One knob serves a telescope's focuser and both slow-motion drives, four per telescope and 12,000 a year.

- It is fixed on the end of a plain 5 mm metal shaft that reaches 10 mm into it. It must not slip at 0.1 Nm.
- Turned by feel in the dark, often with gloves, in small steps.
- On the focuser, its inner face is 28 mm from the centre of a body that is up to 52 mm wide. A mounting foot lies 32 mm from the shaft's axis.
- The outer face carries a bright disc, 23 mm across and 1 mm thick, flush with the rim.
- Sunlight, dew and -10 to 35 °C.

At 0.1 Nm a 28 mm knob needs only 0.1/0.014 = 7 N at the rim, and its 14 mm radius stays well clear of the foot. It is 12 mm deep. Sixteen shallow flutes let a glove turn it in small steps.

I mould it in ASA, which stands sunlight better than ABS. A solid knob would sink as it cooled, so it is hollow from the front: a 2.4 mm floor, an outer wall and a boss round the shaft. The bright disc sits in a 1 mm recess on a narrow ledge and on the boss, and hides the hollow.

The bore is 5 mm at both ends and narrows to 4.9 mm halfway. The shaft starts easily, then presses tight, so there is no set screw to fit or to lose. The grip at 0.1 Nm is to be tested. The shaft's end stops 1 mm short of the disc.

The part in FreeCAD (millimetres):

```python
"""Knob."""

import FreeCAD as App
import Part
from FreeCAD import Vector

KNOB_D, KNOB_H, KNOB_BORE, KNOB_CAP_D, KNOB_CAP_T, KNOB_FLUTES = 28, 12, 5, 23, 1, 16

r, ledge = KNOB_D / 2, KNOB_H - KNOB_CAP_T
profile = [
    (KNOB_BORE / 2 - 0.05, ledge / 2), (KNOB_BORE / 2, 0), (r - 0.3, 0), (r, KNOB_H),
    (KNOB_CAP_D / 2 + 0.1, KNOB_H), (KNOB_CAP_D / 2 + 0.1, ledge),
    (KNOB_CAP_D / 2 - 0.6, ledge), (KNOB_CAP_D / 2 - 0.8, 2.4), (5, 2.4), (4.8, ledge), (KNOB_BORE / 2, ledge),
]
wire = Part.makePolygon([Vector(x, 0, z) for x, z in profile + profile[:1]])
knob = Part.Face(wire).revolve(Vector(0, 0, 0), Vector(0, 0, 1), 360)


def circles(shape, z):
    return [e for e in shape.Edges if isinstance(e.Curve, Part.Circle) and abs(e.Curve.Center.z - z) < 0.01]


# Round the floor of the pocket and the outer bottom edge
knob = knob.makeFillet(1, circles(knob, 2.4))
knob = knob.makeFillet(1, [max(circles(knob, 0), key=lambda e: e.Curve.Radius)])

flute = Part.makeCone(1.9, 1.6, KNOB_H, Vector(r + 0.9, 0, 0))
flutes = [flute.rotated(Vector(0, 0, 0), Vector(0, 0, 1), i * 360 / KNOB_FLUTES) for i in range(KNOB_FLUTES)]

result = knob.cut(flutes)
Part.show(result)
```
